A level steel peg, 69.6 mm across, limits the swing of a wheel beam on a transport dolly. It is welded through a 20 mm upright plate and, 85 mm further in, through the 8 mm wall of a chassis tube. If a laden wheel hangs free, the beam presses the peg up or down with as much as 160 kN, 29 mm outside the plate's middle, and the plate tries to lean towards or away from the tube. We need a part that holds the two at their distance. Measured from the peg's axis, the plate reaches 80 mm up and the tube's flat side 84 mm; a second tube stands 110 mm behind, and the foot of a lifting eye begins 66 mm above. All neighbours are weldable structural steel, used indoors. Twenty are needed a year.

The part has to carry push and pull across an 85 mm gap, so a flat plate lying level between the two faces is enough. I cut it by laser from 15 mm S355 and weld it along both edges. It lies 45 to 60 mm above the peg's axis: that clears the peg by 10 mm and stays 6 mm below the lifting eye.

The peg's moment about the plate is 160 kN × 29 mm = 4.6 kN m. If the tie takes all of it, at 52.5 mm above the peg, it sees 88 kN. Over 95 × 15 mm that is 62 MPa on average. But the force comes in line with the peg, at one end of the tie and 47.5 mm from its middle, so that end sees up to 62 × (1 + 6 × 47.5 / 95) = 248 MPa. S355 yields at 355 MPa, which leaves the welds as the part to watch, most of all at that end. The 95 mm length runs back from above the peg and ends 15 mm short of the second tube, which leaves that tube's own weld free. The corners are rounded 2 mm.

CAD program (CadQuery, mm):

```python
"""Peg tie. The origin is the middle of its underside, 45 mm above the peg's axis and 47.5 mm behind it; y runs across the gap."""

import cadquery as cq

BEAM_W = 100
HALF_WIDTH = 1000
WALL_T = 15
OUTRIGGER_END_T = 20
STUB_Y = 730
PIVOT_GAP = 15
PIVOT_Y = HALF_WIDTH - BEAM_W - PIVOT_GAP  # outer face of the 20 mm upright plate, from the dolly's middle
PEG_TIE_L = 95

PEG_TIE_W = PIVOT_Y - OUTRIGGER_END_T - STUB_Y - BEAM_W / 2

result = (
    cq.Workplane("XY")
    .box(PEG_TIE_L, PEG_TIE_W, WALL_T, centered=(True, True, False))
    .edges("|Z")
    .fillet(2)
)
```
